An operator steers a hoist by a vertical sleeve that slides 19 mm up and down, and 200 a year of these sleeves need a covering for the hand. The metal sleeve is 32 mm in diameter and free over 118 mm, from its lower end, the datum, up to a flange. In the middle position its upper part passes through a fixed opening of 40 mm diameter at 96 mm height, which the covering must never touch. The hand, often in an oily glove, pushes with about 20 N along the sleeve and up to 40 N sideways.

Oil rules out natural rubber, so the covering is NBR, moulded as one plain tube over the whole 118 mm.

The bore is 32.1 mm, which lets it slide onto the sleeve with room for adhesive. Spread over that surface, 20 N is only 0.002 MPa of shear.

Outside it is slightly barrelled: 36 mm at the ends and 38 mm in the middle. The hand finds the middle by feel. The wall grows from 2 to 3 mm, thin enough that the hand's movement reaches the sleeve rather than being lost in soft rubber. Even at the end of the upward stroke, about 1 mm stays free all round in the 40 mm opening.

The barrel also suits the mould. It parts at the widest place, and both halves draw off along the axis without undercuts, while a core pin forms the bore.

The part in FreeCAD (millimetres):

```python
"""Grip."""

import FreeCAD as App
import Part
from FreeCAD import Vector

SLEEVE_D = 32
GRIP_D, GRIP_END_D, GRIP_L = 38, 36, 118

arc = Part.Arc(
    Vector(GRIP_END_D / 2, 0, 0),
    Vector(GRIP_D / 2, 0, GRIP_L / 2),
    Vector(GRIP_END_D / 2, 0, GRIP_L),
).toShape()
bore = Part.makePolygon([
    Vector(GRIP_END_D / 2, 0, GRIP_L),
    Vector(SLEEVE_D / 2 + 0.05, 0, GRIP_L),
    Vector(SLEEVE_D / 2 + 0.05, 0, 0),
    Vector(GRIP_END_D / 2, 0, 0),
])
profile = Part.Face(Part.Wire([arc] + bore.Edges))
grip = profile.revolve(Vector(0, 0, 0), Vector(0, 0, 1), 360)

result = grip
Part.show(result)
```
